A hand-operated wafer prober stands on a laboratory bench inside a ball-shaped metal shield. This part closes the shield below and carries the prober. Sizes are from the ball's vertical axis.

- Behind, the shield's upper shell has a level rim of 215.5 mm outside radius. A 2 mm wall of 5052 aluminium joins it to this part's edge.
- That wall is one rolled strip and also runs along both sides, so the edge may have no corner before the front.
- The front has no wall. The closed cover above reaches 266 mm forward, and the shielding below must reach as far.
- The prober, under 18 kg, stands on four rubber feet, 8.4 mm across. A careless push adds 100 N.
- Bench bolts up to M10: 70 mm left and right of the axis, 165 mm forward.
- It lies flat on the bench, indoors, and must conduct to the wall.
- 40 a year.

This is a plate that lies on the bench, so the prober's weight goes straight through it. With weight and push on a single foot, (18 x 9.81 + 100) N on 55 mm² is 5 MPa. A 2 mm sheet is therefore enough, and it matches the wall welded to it. I use 5052-H32, the wall's own alloy, left bare so that the joint conducts. It is laser-cut, which needs no tool at 40 a year.

The rear edge is an arc of 215.2 mm radius, which puts the wall beneath the shell's rim. At each end the arc stops 4° short of a half circle, and the sides take over. They leave it along its tangent, so the strip passes from curved to straight without a kink. They flare to 469 mm at the straight front edge, which lies 269 mm forward, 3 mm beyond the cover. Two 11 mm holes take the bench bolts.

CAD program (CadQuery, mm):

```python
"""Floor."""

from math import cos, radians, sin
import cadquery as cq

SHEET = 2
TRAY_R = 215.2
APRON = 285
FLARE = 4
BENCH_HOLES = [(-70, -165), (70, -165)]


def polar(r, angle):
    return r * cos(radians(angle)), r * sin(radians(angle))


def tray_plan(r):
    """Round behind, with sides that flare toward a straight front edge."""
    (x, y), (out, ahead) = polar(r, FLARE), polar(APRON, FLARE - 90)
    return (
        cq.Workplane("XY")
        .moveTo(x, y)
        .threePointArc((0, r), (-x, y))
        .lineTo(-x - out, y + ahead)
        .lineTo(x + out, y + ahead)
        .close()
    )


floor = (
    tray_plan(TRAY_R)
    .extrude(SHEET)
    .faces(">Z")
    .workplane(origin=(0, 0, SHEET))
    .pushPoints(BENCH_HOLES)
    .hole(11)
)

result = floor
```
